Please draw the panel that closes the back of the chassis and holds two signal lamps. x is measured from the middle, z from the glass.

It lies against the ears of two side plates, whose outer faces are 750 apart and whose tops are at z 222. The ears reach from z 80 to 214, and the plates rise no higher within 100 of them. M8 bolts: x ±346, z 96 and 200. The arms of a rear bar are bolted through it to the same ears, M8 at x ±312, z 120 and 160. The deck's tab takes M6 at x ±50, z 130, and hangs the deck's rear end on the panel, with half of a 4.6 kg power supply and most of any push on the stop button. The lamps are 88 x 68 at x ±250, z 156, with M4 screws 42 above and below. Two cables leave by 12 mm grommets at x ±275, z 98.

A stop button, 36 across, stands 80 ahead of the ears' rear faces and needs room for a hand. Rain, spray and hands reach the panel. 25 a year.

Knocks on the bar pass straight through the panel into the ears, so it only has to stay flat, close the back and hold up the deck's rear end. A 3 mm sheet of 5052 does that, laser-cut and folded once. The deck's load lies in the plane of the sheet: supply and a hard push on the button, taken as 300 N in the middle between bolts 692 apart, give 52 N m, and only 5 N/mm² in a sheet 142 high.

It runs from z 80 to 222 over the full 750. The top edge turns forward in a 50 mm flange on a 4 mm inside radius. This stiffens the long edge and gives hands a round one. The flange stops 15 mm short of the stop button.

The lamp windows are 0.6 larger than the lenses, which leaves over 5 mm of sheet between window and screw hole. Bolt holes have normal clearance, so the panel can settle on ears and deck tab together. Cut edges are broken before powder coating.

The model, in CadQuery:

```python
"""Rear panel. Drawn as seen from behind."""

import math

import cadquery as cq

CLEAR = {3: 3.4, 4: 4.5, 5: 5.5, 6: 6.6, 8: 9.0}
SIDE_X = 375
SIDE_TOP = 222
DECK_TAB_BOLT = (50, 130)
PANEL_T, PANEL_R, PANEL_BOTTOM, PANEL_FLANGE = 3, 4, 80, 50
PANEL_BOLT_X, PANEL_BOLT_Z = 346, (96, 200)
LAMP_X, LAMP_Z, LAMP_W, LAMP_H, LAMP_HOLE = 250, 156, 88, 68, 42
ARM_X = 312
ARM_BOLT_Z = (120, 160)
GROMMET_X, GROMMET_Z, GROMMET_D = 275, 98, 12


def both(x, y):
    return [(x, y), (-x, y)]


def bend_section(plane, thickness, radius, leg):
    """A right-angle bend and its leg. The sheet arrives along X between Y = 0 and its thickness, and turns to -Y."""
    outer = radius + thickness
    c = math.sqrt(0.5)
    return (
        plane.moveTo(0, 0)
        .lineTo(0, thickness)
        .threePointArc((outer * c, outer * c - radius), (outer, -radius))
        .lineTo(outer, thickness - leg)
        .lineTo(radius, thickness - leg)
        .lineTo(radius, -radius)
        .threePointArc((radius * c, radius * c - radius), (0, 0))
        .close()
    )


top = SIDE_TOP - PANEL_R - PANEL_T

lamps = (
    cq.Workplane("XY")
    .pushPoints(both(LAMP_X, LAMP_Z))
    .rect(LAMP_W + 0.6, LAMP_H + 0.6)
    .extrude(PANEL_T)
    .edges("|Z")
    .fillet(8)
)

flange = bend_section(
    cq.Workplane("YZ", origin=(-SIDE_X, top, 0)), PANEL_T, PANEL_R, PANEL_FLANGE
).extrude(2 * SIDE_X)

result = (
    cq.Workplane("XY")
    .moveTo(0, PANEL_BOTTOM)
    .rect(2 * SIDE_X, top - PANEL_BOTTOM, centered=(True, False))
    .extrude(PANEL_T)
    .pushPoints([point for z in PANEL_BOLT_Z for point in both(PANEL_BOLT_X, z)])
    .circle(CLEAR[8] / 2)
    .cutBlind(PANEL_T)
    .pushPoints([point for z in ARM_BOLT_Z for point in both(ARM_X, z)])
    .circle(CLEAR[8] / 2)
    .cutBlind(PANEL_T)
    .pushPoints(both(*DECK_TAB_BOLT))
    .circle(CLEAR[6] / 2)
    .cutBlind(PANEL_T)
    .pushPoints([point for s in (1, -1) for point in both(LAMP_X, LAMP_Z + s * LAMP_HOLE)])
    .circle(CLEAR[4] / 2)
    .cutBlind(PANEL_T)
    .pushPoints(both(GROMMET_X, GROMMET_Z))
    .circle(GROMMET_D / 2)
    .cutBlind(PANEL_T)
    .cut(lamps)
    .union(flange)
)
```
